Two fans cool a solar inverter on an outside wall. They wear out, and are changed together with this part while the unit hangs. Datum: midway between the fans' axes; x along the wall, y toward it, in mm.

- Fans 80 x 80 x 25 stand on top at x ±52, blowing up. Their 4 mm screws sit on a square of 71.5. Each weighs 123 g with its guard.
- It closes the foot of an air duct, 206 wide, from y -40.5 to 42.5.
- The duct's feet hold M4 nuts at (±112,±23). Their spacing in x varies by up to 1 either way.
- The fans' leads pass down at (0,13) through a grommet for a 10 mm hole.
- It drops straight down between the housing at y -41.5 and the wall at y 46. On the way it passes a socket at x 0, which reaches to y -35 and is 17.3 wide.
- Rain and dust.
- 20,000 a year.

The load is only 2 x 0.123 x 9.8 = 2.4 N, so a flat plate of 1.5 mm is enough. Being flat, it also drops out without catching. I pierce and blank it in one die from 5052, which stands weather without paint.

The plate is 238 x 83 mm. It covers the duct's foot, so nearly all the air has to come through the two 74 mm openings, and it reaches 16 mm past the duct on each side for the screws. In depth it leaves 1 mm to the housing and 3.5 mm to the wall.

A notch 20 wide and 8 deep in the front edge lets the plate pass the socket, with 2.5 mm to spare in depth. Without it the tray would land on the socket on its way down.

The four screw holes are slots, 7 x 4.5 mm along x, which take up the spread of the duct's feet. The leads' hole lies between the fans, so both share one grommet.

The part in OpenSCAD (millimetres):

```openscad
// Fan tray. Carries both fans. With its four screws undone it drops out between tub and wall; the notch passes the fans' socket.

$fn = 96;
eps = 0.01;

DEPTH = 183;
CLEARANCE_M4 = 4.5;
TUB_BACK = 96;
SINK_W = 206;
RAIL_GAP = 2;
FAN_HOLES = 71.5;
FAN_X = 52;
FAN_DEPTH = 137;
GROMMET_D = 10;
GROMMET_DEPTH = 150;
TRAY_BORE = 74;
SHROUD_T = 1.5;
SHROUD_SLOT_L = 7;
SHEET_CORNER_R = 3;
CHEEK_GAP = 0.5;
CHEEK_FOOT_W = 16;
TRAY_SCREW_X = 112;
TRAY_SCREW_DEPTHS = [114, 160];
TRAY_NOTCH = [20, 8];
BRACKET_T = 3;
SINK_H = DEPTH - BRACKET_T - RAIL_GAP - TUB_BACK;
SHROUD_BACK = TUB_BACK + SINK_H + SHROUD_T;
SHROUD_REACH = SINK_H + SHROUD_T - CHEEK_GAP;

front = SHROUD_BACK - SHROUD_REACH - FAN_DEPTH;
tray_w = SINK_W + 2 * CHEEK_FOOT_W;

module round_corners(r) {
    offset(r = -r) offset(delta = r)
        offset(r = r) offset(delta = -r)
            children();
}

module slot(length, width) {
    hull()
        for (side = [-1, 1])
            translate([side * (length - width) / 2, 0])
                circle(d = width);
}

module outline() {
    round_corners(SHEET_CORNER_R)
        difference() {
            translate([-tray_w / 2, front])
                square([tray_w, SHROUD_REACH]);
            translate([-TRAY_NOTCH[0] / 2, front - eps])
                square([TRAY_NOTCH[0], TRAY_NOTCH[1] + eps]);
        }
}

module fan_holes() {
    circle(d = TRAY_BORE);
    for (i = [-1, 1], j = [-1, 1])
        translate([i * FAN_HOLES / 2, j * FAN_HOLES / 2])
            circle(d = CLEARANCE_M4);
}

module tray() {
    linear_extrude(height = SHROUD_T)
        difference() {
            outline();
            for (side = [-1, 1])
                translate([side * FAN_X, 0])
                    fan_holes();
            translate([0, GROMMET_DEPTH - FAN_DEPTH])
                circle(d = GROMMET_D);
            for (side = [-1, 1], depth = TRAY_SCREW_DEPTHS)
                translate([side * TRAY_SCREW_X, depth - FAN_DEPTH])
                    slot(SHROUD_SLOT_L, CLEARANCE_M4);
        }
}

tray();
```
